Grease in a robot base's gear chamber must not drip out below, and this cover closes the chamber round a turning sleeve of 70 mm diameter. Taking the housing's lower machined face as datum, the cover's seat is 120 mm in diameter and 6 mm deep, with a 105 mm opening above it and four M3 threads on a 112 mm circle at 45°; the gear's teeth turn 7 mm above the datum. It holds a 70 × 78 × 5 mm shaft seal. A gearbox bolts flat against the datum face and partly across the cover, and its pilot, 32 mm in diameter and 4 mm high, stands 62.35 mm from the sleeve's axis and is shifted by up to 0.25 mm either way when the gears are set. There is no load but the seal's press fit; 300 a year.

The cover is a flat ring turned from 6061-T6. It carries almost nothing, and the seal's seat and the outside diameter come out of the same lathe work.

It is exactly 6 mm thick, so it fills the seat and ends flush with the housing. The gearbox can then lie across both. The four M3 screws are countersunk only to keep the rest of the underside flat: the gearbox is 48 mm wide where it crosses the cover and doesn't reach them. The top stays 1 mm below the turning teeth.

The outside is 119.8 mm, a loose fit in the 120 mm seat. The seal goes in from above, into a 78 mm seat 5 mm deep. A 1 mm lip with a 73 mm bore stays below it, so the seal cannot fall out, and the sleeve clears the lip by 1.5 mm all round.

A 33 mm notch in the rim makes way for the gearbox's pilot. It leaves 0.5 mm round the pilot, twice the setting travel, and nearly 7 mm of metal to the seal's seat.

CAD program (build123d, mm):

```python
"""Gear cover."""

import math
from build123d import *

def reach(point, length, angle):
    """The point that lies a length away from another, at an angle."""
    return point[0] + length * math.cos(math.radians(angle)), point[1] + length * math.sin(math.radians(angle))


def circle_of(diameter, count, first=0):
    return [reach((0, 0), diameter / 2, first + 360 * k / count) for k in range(count)]


CLEARANCE = {2: 2.2, 2.5: 2.9, 3: 3.4, 4: 4.5, 5: 5.5, 6: 6.6, 8: 9}
SUNK_HEAD = 2.24
LEAD_IN = 0.5  # chamfer on seats, spigots and shaft ends
AIR = 0.2  # comes off the outside diameter, for a loose fit in the housing's seat
COVER_D = 120
COVER_T = 6
COVER_BORE = 73
COVER_SCREWS = circle_of(112, 4, 45)
TABLE_SEAL = (70, 78, 5)
MODULE = 0.8
GEAR_TEETH = 126
PINION_TEETH = 30
MESH_SET, MESH_SLOT = 0.05, 0.5
PINION_Y = MODULE * (GEAR_TEETH + PINION_TEETH) / 2 - MESH_SET
GEARBOX_PILOT = (32, 4)
OVER = Rot(180, 0, 0)


class Turned(BasePartObject):
    """A body of revolution about z, from its half section as (diameter, z)."""

    def __init__(self, section, mode=Mode.ADD):
        with BuildPart() as body:
            with BuildSketch(Plane.XZ):
                Polygon(*[(d / 2, z) for d, z in section], align=None)
            revolve(axis=Axis.Z)
        super().__init__(body.part, mode=mode)


def ring(bore, outside, low, high, mode=Mode.ADD):
    Turned([(bore, low), (outside, low), (outside, high), (bore, high)], mode)


def cut_down(section):
    """Cuts a round hole from the current places downward; section runs from its mouth to its floor."""
    Turned([(0, section[0][1]), *section, *([(0, section[-1][1])] if section[-1][0] else [])], Mode.SUBTRACT)


def plain_hole(d, depth):
    cut_down([(d, 0), (d, -depth)])


def seat(d, depth):
    """An H7 bore with its lead-in."""
    cut_down([(d + 2 * LEAD_IN, 0), (d, -LEAD_IN), (d, -depth)])


def sunk_hole(size, depth):
    head = SUNK_HEAD * size
    cut_down([(head, 0), (CLEARANCE[size], (CLEARANCE[size] - head) / 2), (CLEARANCE[size], -depth)])


def above(points, z):
    """Places on a face that looks up."""
    return Locations(*[(x, y, z) for x, y in points])


def below(points, z=0):
    """Places on a face that looks down."""
    return Locations(*[Pos(x, y, z) * OVER for x, y in points])


def break_rims(builder, *rims, size=LEAD_IN):
    """Chamfers the circular edges given as (diameter, z)."""
    circles = builder.edges().filter_by(GeomType.CIRCLE)
    chamfer([e for e in circles if any(abs(2 * e.radius - d) + abs(e.arc_center.Z - z) < 0.001 for d, z in rims)], size)


with BuildPart() as cover:
    ring(COVER_BORE, COVER_D - AIR, 0, COVER_T)
    break_rims(cover, (COVER_D - AIR, COVER_T))
    with above([(0, 0)], COVER_T):
        seat(TABLE_SEAL[1], TABLE_SEAL[2])
    with below(COVER_SCREWS):
        sunk_hole(3, COVER_T)
    with above([(0, PINION_Y)], COVER_T):  # notch for the gearbox's pilot
        plain_hole(GEARBOX_PILOT[0] + 2 * MESH_SLOT, COVER_T)

result = cover.part
```
